An autopilot senses motion, so on this quadcopter it rides on soft mounts that keep the rotors' shaking away from it. This part joins the autopilot to the mounts. Datum: the middle of the autopilot.

- Autopilot: 82 mm long, 48 wide, 55 g, flat underneath, held by double-sided tape. Plugs go into both ends, the lowest centred 4.5 mm above its base, and into the right side, 11 mm above it. All must stay free.
- Mounts: four hollow silicone balls at (±29, ±29), 0.7 N/mm each. Their necks are 6.5 mm across and grip a 2 mm edge. Their lips are 9 mm across and stand 1.5 mm above it.
- Leads drop past the ends 53 to 57 mm from the middle.
- The rotors turn at 4,900 rpm in hover, which is 82 Hz. The mounted mass should bounce at well under half of that.
- Dry, under a cover.
- One per aircraft, 50 a year.

Four balls give 2.8 N/mm. With the autopilot's 55 g and about 13 g of deck, the whole bounces at √(2,800 / 0.068) / 2π = 32 Hz, against 82 Hz from the rotors.

The mounts' necks call for a 2 mm plate. I rout it from phenolic laminate, which is light, stiff enough for 55 g, and does not conduct under the electronics. At this volume flat sheet needs no tool of its own.

The deck is 82 mm long, exactly the autopilot's length, so nothing sticks out under the low plugs at the ends. It is 72 mm wide, which leaves 3.75 mm of material outside the 6.5 mm mount holes. The balls' lips come within 0.5 mm of the autopilot's sides without touching it. Two 22 x 28 mm windows take out about 3 g and leave a 12 mm web between them, and the tape still has the web and a broad frame to stick to.

The model, in OpenSCAD:

```openscad
// Avionics deck, centred below the middle of the autopilot; z = 0 is the deck's underside.

$fn = 96;

PLATE = 2;
DAMPER_NECK = 6.5;
DAMPER_AT = [29, 29];
DECK_L = 82;
DECK_W = 72;

eps = 0.01;

module rounded_rectangle(l, w, r) {
    offset(r) square([l - 2 * r, w - 2 * r], center = true);
}

module avionics_deck() {
    difference() {
        linear_extrude(PLATE) rounded_rectangle(DECK_L, DECK_W, 6);

        for (x = [-1, 1], y = [-1, 1])
            translate([x * DAMPER_AT[0], y * DAMPER_AT[1], -eps])
                cylinder(d = DAMPER_NECK, h = PLATE + 2 * eps);

        for (x = [-17, 17])
            translate([x, 0, -eps])
                linear_extrude(PLATE + 2 * eps) rounded_rectangle(22, 28, 5);
    }
}

avionics_deck();
```
